- Closes the top and both sides of the control console on a wafer etcher, and comes off for service.
- Console case: 448 mm wide, 355 mm deep, 277 mm high, with floor, front and back. Lips 22 mm wide run along the top of front and back. At each side the case's top corners are cut back 2 mm, 4 mm deep, to clear the cover's bends. The rear lip has three 3.3 mm holes for 4.2 mm tapping screws, 12 mm from the back: one central, one 170 mm to each side.
- The case passes a partition between cleanroom and service side, 95 mm behind its front. The opening there is 454 mm wide and reaches 280 mm above the case's underside. The cover is reached only from behind the partition.
- Inside: a 30 W computer, up to 70 mm above the underside. Its warm air must leave on the service side. No finger (12 mm) may enter.
- 60 a year.

**Shape.** One sheet folded into a U closes three sides without a seam. It is 449 mm wide inside, 1 mm more than the case: at the case's own 448 mm there would be no play for paint and folding errors, and the cover might jam or not go on. Outside it is 452 x 278.5 mm, so it passes the 454 x 280 mm opening with 1 mm a side.

**Fixing.** Three 4.5 mm holes along the rear edge match the rear lip. The front edge simply rests on its lip, because no screwdriver reaches it there. With the screws out, the cover slides back and lifts off.

**Vents.** Each side has ten slots, 6 x 80 mm, about 95 cm² in all. They begin 157 mm behind the front, some 60 mm past the partition, so warm air goes to the service side. They lie 150 to 230 mm up, above the computer, where the warm air gathers. A 12 mm finger does not pass 6 mm.

**Material and process.** 1.5 mm DC01 steel, laser-cut, folded and painted black. Sixty a year would not pay for a press tool.

CAD program (build123d, mm):

```python
"""Console cover. The origin is the middle of the case's underside; the front is toward -y, and z points up."""

from build123d import *

T = 1.5  # all panel sheet; the inside bend radius is one thickness
CLEAR = {3: 3.4, 4: 4.5, 5: 5.5, 6: 6.6, 8: 9}
CONSOLE_W, CONSOLE_D, CONSOLE_H = 448, 355, 277
COVER_PLAY = 0.5  # at each side of the case, for paint and folding errors
CUT = Mode.SUBTRACT
AXES = {"X": Vector(1, 0, 0), "Y": Vector(0, 1, 0), "Z": Vector(0, 0, 1)}


def across(axis, level):
    return {"X": Plane.YZ.offset(level), "Y": Plane.XZ.offset(-level), "Z": Plane.XY.offset(level)}[axis]


def oblong(u0, u1, v0, v1, radius=0):
    return [(u0, v0, radius), (u1, v0, radius), (u1, v1, radius), (u0, v1, radius)]


def outline(corners):
    """A sketch through corners (u, v) or (u, v, radius)."""
    with BuildSketch() as sketch:
        Polygon(*[c[:2] for c in corners], align=None)
        for radius in sorted({c[2] for c in corners if len(c) > 2 and c[2]}):
            spots = [Vector(c[:2]) for c in corners if c[2:] == (radius,)]
            fillet([v for v in sketch.vertices() if any((Vector(v) - s).length < 1e-4 for s in spots)], radius)
    return sketch.sketch


def prism(axis, shape, start, end, mode=Mode.ADD):
    sketch = outline(shape) if isinstance(shape, list) else shape
    extrude(across(axis, start) * sketch, amount=end - start, dir=AXES[axis], mode=mode)


def boss(axis, d, start, end, at=((0, 0),), mode=Mode.ADD):
    with Locations(*[across(axis, (start + end) / 2).location * Pos(u, v) for u, v in at]):
        Cylinder(d / 2, abs(end - start), mode=mode)


def bore(axis, d, start, end, at=((0, 0),)):
    boss(axis, d, start, end, at, CUT)


def folded(axis, line, start, end, t=T, radius=None):
    """Bent sheet: line is one face, the thickness lies to its left."""
    points = [Vector(p) for p in line]
    ways = [(b - a).normalized() for a, b in zip(points, points[1:])]
    face, back, r = [], [], radius or t
    for point, before, after in zip(points, ways[:1] + ways, ways + ways[-1:]):
        mitre = Vector(-before.Y - after.Y, before.X + after.X) * (t / (1 + before.dot(after)))
        turn = before.cross(after).Z
        near, far = (0, 0) if abs(turn) < 1e-6 else (r + t, r) if turn > 0 else (r, r + t)
        face.append((point.X, point.Y, near))
        back.append((point.X + mitre.X, point.Y + mitre.Y, far))
    prism(axis, face + back[::-1], start, end)


def case_cover(width, depth, height):
    x = width / 2 + T
    folded("Y", [(x, 0), (x, height + T), (-x, height + T), (-x, 0)], -depth / 2, depth / 2)


CONSOLE_COVER_SCREWS = [(x, CONSOLE_D / 2 - 12) for x in (-170, 0, 170)]

with BuildPart() as part:
    case_cover(CONSOLE_W + 2 * COVER_PLAY, CONSOLE_D, CONSOLE_H)
    bore("Z", CLEAR[4], CONSOLE_H, CONSOLE_H + T, CONSOLE_COVER_SCREWS)
    for y in range(-20, 140, 16):  # vents
        prism("X", oblong(y, y + 6, 150, 230, 2.5), -CONSOLE_W, CONSOLE_W, CUT)

result = part.part
```
